This part closes the underside of a submerged bath pump and lets the liquid in. About 20 L/min must enter, half for an outside loop and half for a stirring jet.

Datum is the pump axis, y to the rear. The casing's flat underside has a round chamber 70 mm across. An outlet 14 mm wide runs forward from it, with its end radii centred at (22, 0) and (22, -40). A jet notch in the outlet's front end runs out at y = -51 and needs a floor over its whole length. M4 screws go up into posts 48 mm out on both axes.

The impeller's vanes turn 1.2 mm above the joint, from 11 mm radius outward. Its nut, 11.5 mm across corners, hangs 3.3 mm below the joint. The tank's floor is 13.2 mm below the joint, and the pump is lowered through a coil of 118 mm clear bore.

The pressure inside is 0.5 bar. Liquids are water, water-glycol or silicone oil at -25 to 150 °C. Plan for 3,000 a year.

A flat plate does this job, so it is laser-cut from 1.5 mm stainless 304, tumbled to take off the burr, and passivated. Thin sheet also leaves 11.7 mm above the tank's floor for liquid to reach the inlet.

The inlet is a 26 mm hole on the axis. With the nut standing in it, 531 - 87 = 444 mm² stays open, and 20 L/min enters at 333 cm³/s / 4.44 cm² = 0.75 m/s. The hole just uncovers the inner ends of the vanes.

The outline is an 80 mm square turned by 45°, which puts its corners at the four screws. It covers at least 5 mm beyond the chamber. A 22 mm wide lobe gives 4 mm round the outlet and reaches y = -51, so the jet has a floor to its end.

Pressure pushes the plate down with 0.05 MPa x 3,317 mm² = 166 N over the chamber, shared by four screws in 4.5 mm holes. There is no gasket: a small leak only returns to the bath.

CAD program (FreeCAD, mm):

```python
"""Casing cover."""

import FreeCAD as App
import Part
from FreeCAD import Vector

PLATE_T = 1.5
RIB = 2.5
POST_R = 48
PUMP_SQUARE = 80
EYE_D = 26
OUTLET_W = 14
PIPE_X = 22
PIPE_Y = -40
POSTS = [(POST_R, 0), (0, POST_R), (-POST_R, 0), (0, -POST_R)]


def pump_square(t):
    """The square, turned by 45 degrees, with its four screw holes."""
    half = PUMP_SQUARE / 2
    flange = Part.makeBox(PUMP_SQUARE, PUMP_SQUARE, t, Vector(-half, -half, 0))
    corners = [e for e in flange.Edges if e.BoundBox.ZLength > t / 2]
    flange = flange.makeFillet(6, corners)
    flange = flange.rotated(Vector(0, 0, 0), Vector(0, 0, 1), 45)
    holes = [Part.makeCylinder(2.25, t + 2, Vector(x, y, -1)) for x, y in POSTS]
    return flange.cut(holes)


def outlet_outline(grow):
    r = OUTLET_W / 2 + grow
    top_left = Vector(PIPE_X - r, 0, 0)
    top_right = Vector(PIPE_X + r, 0, 0)
    bottom_left = Vector(PIPE_X - r, PIPE_Y, 0)
    bottom_right = Vector(PIPE_X + r, PIPE_Y, 0)
    wire = Part.Wire([
        Part.Arc(top_right, Vector(PIPE_X, r, 0), top_left).toShape(),
        Part.LineSegment(top_left, bottom_left).toShape(),
        Part.Arc(bottom_left, Vector(PIPE_X, PIPE_Y - r, 0), bottom_right).toShape(),
        Part.LineSegment(bottom_right, top_right).toShape(),
    ])
    return Part.Face(wire)


def make_casing_flange(t):
    outlet = outlet_outline(RIB + 1.5).extrude(Vector(0, 0, t))
    return pump_square(t).fuse(outlet).removeSplitter()


cover = make_casing_flange(PLATE_T)
cover = cover.cut(Part.makeCylinder(EYE_D / 2, PLATE_T + 2, Vector(0, 0, -1)))

result = cover
Part.show(result)
```
